The fingers pull on this lever of a pair of one-hand snips. 50,000 a year; wet, sappy work.

- **Datum:** pivot, tool shut; x toward the tails, y toward the upper handle, z = 0 where the blades meet. u and v run along and across a line 15° below x.
- **Blade tang:** z -2.8 to 0, ending at u 37, v -8.4 to -1.5; tapped M4 at u 19.7 and 33, v -5. M4 × 10 countersunk screws enter from +z.
- **Return spring:** 9.6 mm across at its middle and 6 mm at its ends, centred on the line at u 37.7, pushing with up to 35 N. Its turns nest inside one another when shut.
- **Closing stop:** a steel nose, 4 mm across with a 3.6 mm flat, comes down at x 25.5. It must land squarely at y -2.9, one degree past shut, with 600 N. An 8.4 mm rubber ring round it touches first.
- **Fingers:** 200 N at x 85. They must not slip forward onto the blades.
- **Soft grip:** covers the finger side from x 27 to 107.

The lever needs a finger-shaped outside and several exact seats inside, which a die casting gives in one shot. Aluminium A380 keeps it light, and powder coat protects it.

The tang's slot has a flat cheek on z = 0; two countersunk holes from the front let the screws draw the blade against it. The far cheek takes all the draft.

The stop lands on a raised pad, tipped by 1° so that the steel nose meets it flat. The stress is 600 N / 10.2 mm² = 59 MPa, against a yield near 160. About 5 mm of metal lie between the pad and the tang's slot.

The spring pocket widens from 9.8 × 9.6 mm at its floor to about 11.6 × 10.7 mm at its mouth. Only the spring's narrow end reaches the floor, so the nested turns do not wedge. An 8.5 mm peg, tapering from 4.5 to 3 mm, keeps the spring in place.

At the front the finger side swells into a guard that stops the hand sliding forward. It is hollowed from behind to avoid a thick lump of metal. Five pockets along the finger side do the same for the shank and anchor the grip.

CAD program (FreeCAD, mm):

```python
"""Lower handle."""

import FreeCAD as App
import Part
from FreeCAD import Vector
from math import atan2, cos, degrees, radians, sin, tan

OVERTRAVEL = 1  # past shut, against the bumper, until the stop stud inside it meets the landing
RAKE = 15  # degrees, of the tang below x

X, Y, Z = Vector(1, 0, 0), Vector(0, 1, 0), Vector(0, 0, 1)


def raked(body):
    """A body given along and across the raked line, in the tool's coordinates."""
    return body.rotated(Vector(), Z, -RAKE)


REAR_TANG = [(37, -8.4, 2.5), (37, -1.5, 2.5)]
SCREW_D = 4
SCREW_HOLE = 4.3
SCREW_HEAD_H = 2.2
SCREW_SPACING = 13.3
LOWER_SCREWS = [(19.7 + n * SCREW_SPACING, -5) for n in range(2)]  # along and across the raked line
LOWER_HEAD_Z = 7
HALF = 7
DRAFT = 1.5
CORE_DRAFT = 3
SLOT_DRAFT = 0.9
SLOT_PLAY, SLOT_W = 0.1, 3.4  # round each tang, and between the cheeks at its tip
LOWER_SLOT = [(5, -12.3, 0), *REAR_TANG, (5, -0.9, 0)]
EDGE_R, LOWER_FACE = 0.8, -3.5
LOWER_HEAD = [(x, LOWER_FACE, y, HALF, 1, 4.2) for x, y in [(3, -35), (10, -30.6), (17, -26.7), (23, -24), (29, -22.5), (34, -22.4), (40, -23.3), (45.5, -24.4)]]
LOWER_SHANK = [LOWER_HEAD[-1], (50, -6.6, -25, HALF, 1.3, 4.2), (56, -10, -25.5, HALF, 1.6, 4.2), (63, -12.7, -25.7, HALF, 1.9, 4.2),
               (72, -14.4, -25.4, HALF, 2, 4.2), (81, -14.9, -24.2, HALF, 2, 4.2), (89, -14.8, -23.1, 6.9, 2, 4.2), (97, -14.5, -22.8, 6.6, 2, 4.2),
               (103, -15.2, -23.2, 6.1, 2, 4.2), (108, -16.9, -23.2, 5.2, 1.9, 3.7), (111.5, -18.5, -22.9, 4, 1.5, 2.4), (113.6, -19.6, -22.5, 2.7, 1.1, 1.5),
               (114.5, -20.4, -22, 1.4, 0.6, 0.8), (114.8, -20.9, -21.5, 0.5, 0.2, 0.3)]
LOWER_NOSE = [(16.7, 0), (6.4, -16), (22, -32.5)]
LOWER_SEAM = [(26.6, -24), (29.3, -20.1), (33, -18.9), (42, -20.1), (52, -21.6), (64, -22.2), (76, -21.7), (86, -20.1), (95, -19.2), (102.5, -19.6), (105.8, -21.2), (107, -24.5)]
LOWER_POCKETS = [((38.7, -2.2), (45, -2.2)), ((46.5, 4.5), (57, 2.2)), ((58.5, 2.4), (71, 2.4)), ((72.5, 2.6), (86, 5.6)), ((87.5, 6.3), (104, 10.9))]
GUARD_CORE = [(14.5, -12.6, 0.8), (23.2, -18.2, 2), (30.6, -13.2, 6), (35, -13.2, 0), (35, -10.4, 0)]  # the lower grip's front end fills it
POCKET_W, KEY_W, KEY_H, KEY_RISE, GUARD_Z = 5.5, 4, 1.3, 0.4, 1.5  # the rubber runs on into keys through each pocket's rear wall
SPRING_X = 37.7
SPRING_D = 9.6
SEAT = [(SPRING_X - 0.4, 0, SPRING_D + 0.2, SPRING_D), (SPRING_X - 1.5, 11, 13, 11.6)]  # rows: along the tang, out from the floor, length, width
PEG = [(SPRING_X, 0, 4.5), (SPRING_X - 0.5, 8.5, 3)]  # likewise, with the diameter; the upper handle has a like peg, and the two never meet
BUMPER_X = 25.5
PAD_D = 10.5
PAD_H = 0.6


def outline(place, corners, grow=0):
    """A closed wire round anticlockwise corners (x, y, radius), moved outwards by grow."""
    points = [Vector(x, y, 0) for x, y, _ in corners]
    arcs = []
    for i, (point, corner) in enumerate(zip(points, corners)):
        a = (points[i - 1] - point).normalize()
        b = (points[(i + 1) % len(points)] - point).normalize()
        half_angle, inward = a.getAngle(b) / 2, (a + b).normalize()
        step = grow if a.cross(b).z < 0 else -grow  # a hollow corner moves the other way
        radius = corner[2] + step if corner[2] else 0
        tip = point - inward * (step / sin(half_angle))
        reach = radius / tan(half_angle)
        bend = (tip + a * reach, tip + inward * (radius / sin(half_angle) - radius), tip + b * reach)
        arcs.append((radius, *[place.multVec(p) for p in bend]))
    edges = []
    last = arcs[0][3]
    for radius, start, middle, end in arcs[1:] + arcs[:1]:
        edges.append(Part.LineSegment(last, start).toShape())
        if radius:
            edges.append(Part.Arc(start, middle, end).toShape())
        last = end
    return Part.Wire(edges)


def rounded_rect(width, height, radius):
    x, y = width / 2, height / 2
    return [(-x, -y, radius), (x, -y, radius), (x, y, radius), (-x, y, radius)]


def loft(wires, ruled=False):
    return Part.makeLoft(wires, True, ruled, False, 8)


def tapered(place, corners, height, taper):
    """A prism on an outline, narrowing upwards by taper degrees a side."""
    top = place * App.Placement(Vector(0, 0, height), App.Rotation())
    return loft([outline(place, corners), outline(top, corners, -height * tan(radians(taper)))], ruled=True)


def handle_section(x, inner, back, half, r_inner, r_back):
    """The front half of a handle's section: a flat side, round edges, draft to the parting."""
    lean = half * tan(radians(DRAFT))
    corners = [(inner, 0, 0), (inner - lean, half, r_inner), (back + lean, half, r_back), (back, 0, 0)]
    across = App.Placement(Vector(x, 0, 0), App.Rotation(Vector(1, 1, 1), 120))  # x runs along y, y along z
    return outline(across, corners)


def handle_body():
    """Handle and grip as one smooth body."""
    nose = LOWER_NOSE
    trim = [(*nose[0], 0), (*nose[1], 1.5), (*nose[2], 0), (70, nose[2][1], 0), (70, nose[0][1], 0)]
    body = loft([handle_section(*row) for row in LOWER_HEAD])
    body = body.common(tapered(App.Placement(), trim, HALF + 1, DRAFT))
    # the rim of the trimmed nose, without the upright edges beside its rounded corner
    rim = []
    for edge in body.Edges:
        c = edge.CenterOfMass
        if 0 < c.x < 18 and -40 < c.y < 0 and 0.01 < c.z < HALF + 1:
            if c.z > HALF - 1 or not -20 < c.y < -12:
                rim.append(edge)
    body = body.makeFillet(EDGE_R, rim)
    body = body.fuse(loft([handle_section(*row) for row in LOWER_SHANK]))
    return body.fuse(body.mirror(Vector(), Z))


def grip_room():
    """All that lies on the grip's side of the seam."""
    points = [Vector(x, y, -4 * HALF) for x, y in LOWER_SEAM]
    seam = Part.BSplineCurve()
    seam.interpolate(points)
    rest = Part.makePolygon([
        points[-1],
        Vector(LOWER_SEAM[-1][0] + 1, -60, -4 * HALF),
        Vector(LOWER_SEAM[0][0] - 15, -60, -4 * HALF),
        points[0],
    ])
    return Part.Face(Part.Wire([seam.toShape(), *rest.Edges])).extrude(Vector(0, 0, 8 * HALF))


def grip_pocket(floor):
    """A core that hollows a handle from its back."""
    (x0, y0), (x1, y1) = floor
    grow = 2 * 15 * tan(radians(CORE_DRAFT))
    back = App.Placement(Vector((x0 + x1) / 2, (y0 + y1) / 2 - 20, 0), App.Rotation(X, -90))
    beyond = Part.makeBox(200, 50, 50, Vector(-100, 0, -25))
    beyond = beyond.rotated(Vector(), Z, degrees(atan2(y1 - y0, x1 - x0))).translated(Vector(x0, y0, 0))
    core = tapered(back, rounded_rect(x1 - x0 + grow, POCKET_W + grow, POCKET_W / 2), 27, CORE_DRAFT).cut(beyond)
    end = max(core.Faces, key=lambda face: face.CenterOfMass.y)
    return raked(core.makeFillet(EDGE_R, end.Edges))


def grip_key(floor):
    """A window from behind into a pocket."""
    (x0, y0), (x1, y1) = floor
    grow = HALF * tan(radians(DRAFT))
    along = App.Placement(
        Vector((x0 + x1) / 2, (y0 + y1) / 2, 1 - POCKET_W / 2 - HALF),
        App.Rotation(Z, degrees(atan2(y0 - y1, x0 - x1))),
    )
    centre = along * App.Placement(Vector(0, KEY_RISE + KEY_H / 2, 0), App.Rotation())
    return raked(tapered(centre, rounded_rect(KEY_W + 2 * grow, KEY_H + 2 * grow, 0.5 + grow), HALF, DRAFT))


def tang_slot():
    """The core in a handle's nose. The tang's seat is the blades' own plane, so all the draft is on the far cheek."""
    tip, lean = REAR_TANG[0][0], tan(radians(2 * SLOT_DRAFT))
    profile = [(0, 1), (0, -SLOT_W - tip * lean), (tip + 3, -SLOT_W + 3 * lean), (tip + 3, 1), (0, 1)]
    cheeks = Part.Face(Part.makePolygon([Vector(x, -20, z) for x, z in profile])).extrude(Vector(0, 40, 0))
    slot = Part.Face(outline(App.Placement(), LOWER_SLOT, SLOT_PLAY)).extrude(Vector(0, 0, -HALF))
    return raked(slot.common(cheeks))


def guard_core():
    """Hollows the finger guard from behind."""
    height = HALF + GUARD_Z + 1
    front = outline(App.Placement(Vector(0, 0, GUARD_Z), App.Rotation()), GUARD_CORE)
    rear = outline(App.Placement(Vector(0, 0, GUARD_Z - height), App.Rotation()), GUARD_CORE, height * tan(radians(DRAFT)))
    return raked(loft([front, rear], ruled=True))


def seat_section(u, out, length, width):
    """A slot with round ends, square to y."""
    r, h = width / 2, (length - width) / 2
    a, b = Vector(u - h, out, r), Vector(u + h, out, r)
    c, d = Vector(u + h, out, -r), Vector(u - h, out, -r)
    return Part.Wire([
        Part.LineSegment(a, b).toShape(),
        Part.Arc(b, Vector(u + h + r, out, 0), c).toShape(),
        Part.LineSegment(c, d).toShape(),
        Part.Arc(d, Vector(u - h - r, out, 0), a).toShape(),
    ])


def spring_seat():
    """The core for a spring pocket, wide enough for the nested turns; the floor lies on a ray from the pivot."""
    return raked(loft([seat_section(*row) for row in SEAT]))


def peg():
    return raked(loft([Part.Wire([Part.Circle(Vector(u, out, 0), Y, diameter / 2).toShape()]) for u, out, diameter in PEG]))


def screw_hole(depth):
    """Cored and countersunk, from a screw's head down to its tang."""
    rim, lean = SCREW_D / 2 + SCREW_HEAD_H, tan(radians(DRAFT))
    cone = SCREW_HOLE / 2 + (depth - SCREW_HEAD_H) * lean
    profile = [(0, 3), (rim - 0.3 + 3.3 * lean, 3), (rim - 0.3, -0.3), (cone, cone - rim), (SCREW_HOLE / 2, -depth), (0, -depth), (0, 3)]
    return Part.Face(Part.makePolygon([Vector(r, 0, z) for r, z in profile])).revolve(Vector(), Z, 360)


def bumper_pad():
    tilt = radians(OVERTRAVEL)  # the landing meets the stop stud flat
    height = PAD_H + 0.3
    return Part.makeCone(
        PAD_D / 2, PAD_D / 2 - height * tan(radians(30)), height,
        Vector(BUMPER_X, LOWER_FACE - 0.3, 0), Vector(sin(tilt), cos(tilt), 0),
    )


def handle():
    """The body with the bumper's pad, the seats of grip, spring and tang, the screw holes."""
    part = handle_body().fuse(bumper_pad()).cut(spring_seat()).fuse(peg())
    part = part.cut(grip_room()).cut(tang_slot())
    for floor in LOWER_POCKETS:
        part = part.cut(grip_pocket(floor))
    for floor in LOWER_POCKETS:
        part = part.cut(grip_key(floor))
    for x, y in LOWER_SCREWS:
        part = part.cut(raked(screw_hole(LOWER_HEAD_Z).translated(Vector(x, y, LOWER_HEAD_Z))))
    return part


result = handle().cut(guard_core()).removeSplitter()
Part.show(result)
```
